If control fails, this piece halts a robot's turntable, and is then replaced. 500 are needed a year, plus spares.

Heights are from the floor, radii from the turning axis.
- It hangs from a seat at height 256, radius 196.5, in a pocket 80 mm long (tangential) and open to the outside. The pocket's inner wall is at radius 183 and has 10.5 mm corner radii. For play, the pocket is milled 0.02 mm larger than this on each side.
- The seat has two M12 threads, 56 mm apart, 22 mm deep.
- It strikes a fixed lug that spans radii 160 to 206 and is 30 mm wide, with its top at height 187. Contact is to come about 172° from the middle, both ways.
- It must clear a casting whose top is at height 150.
- Energy to absorb: 1,120 J. The castings on both sides can bear 40 kN.
- Painted surroundings, mist and dust.

To absorb energy at a limited force, the dog has to bend a long way without breaking. That calls for ductile S355, milled from plate with the web along the rolling direction.

It is a T. The foot, 80 x 20 x 27 mm, fills the pocket, so the pocket walls take the push, and the two M12 screws the tipping pull, about 39 kN on the far one. The play is only 0.02 mm a side, so the foot's fitting faces are masked from paint. The web is 22 mm thick and 88 mm high overall, which overlaps the lug by 19 mm and clears the casting below by 18.

S355 plate of this thickness yields at 345 MPa. Full plastic bending starts near 27 x 22² / 4 x 345 MPa = 1.13 kN m, or 19 kN at a lever of 58 mm. Hardening, and a root fillet that shortens the lever, should raise this to about 34 kN. If the force climbs evenly, its mean is 27 kN, and 1,120 J take 42 mm. The web then leans by more than 40°, and less than half of its overlap with the lug is left. That is no margin, so it needs a test: the dog must take the whole blow without breaking or slipping past the lug, at no more than 40 kN.

A 7 mm fillet eases the root. It ends 18 mm from the middle, and the screw heads begin at 19.

The model, in CadQuery:

```python
"""Stop dog. The origin is the middle of the face that lies on the seat; Z points down, and Y to the rear, toward the turning axis."""

import cadquery as cq

DOG_W = 27
DOG_FOOT, DOG_WEB, DOG_CORNER = (80, 20), (22, 88), 10.5  # length and height of each, and the foot's rear corners
STOP_ROOT = 7

CLEARANCE = {12: 13.5}
DOG_SCREWS = [(28, 0), (-28, 0)]


def tee(foot, web):
    """A stop from the side: a web that stands on a foot."""
    half = [(foot[0] / 2, 0), (foot[0] / 2, foot[1]), (web[0] / 2, foot[1]), (web[0] / 2, web[1])]
    return cq.Workplane("XZ").polyline(half + [(-x, z) for x, z in half[::-1]]).close()


roots = cq.selectors.BoxSelector(
    (-DOG_WEB[0] / 2 - 1, -1, DOG_FOOT[1] - 1),
    (DOG_WEB[0] / 2 + 1, 1, DOG_FOOT[1] + 1),
)

dog = (
    tee(DOG_FOOT, DOG_WEB)
    .extrude(DOG_W / 2, both=True)
    .edges("|Y")
    .edges(roots)
    .fillet(STOP_ROOT)
    .faces(">Z")
    .edges("|Y")
    .fillet(3)
    .faces("<X or >X")
    .edges("|Z and >Y")
    .fillet(DOG_CORNER)
)

screw_holes = (
    cq.Workplane("XY", origin=(0, 0, -0.5))
    .pushPoints(DOG_SCREWS)
    .circle(CLEARANCE[12] / 2)
    .extrude(DOG_FOOT[1] + 1)
)

result = dog.cut(screw_holes)
```
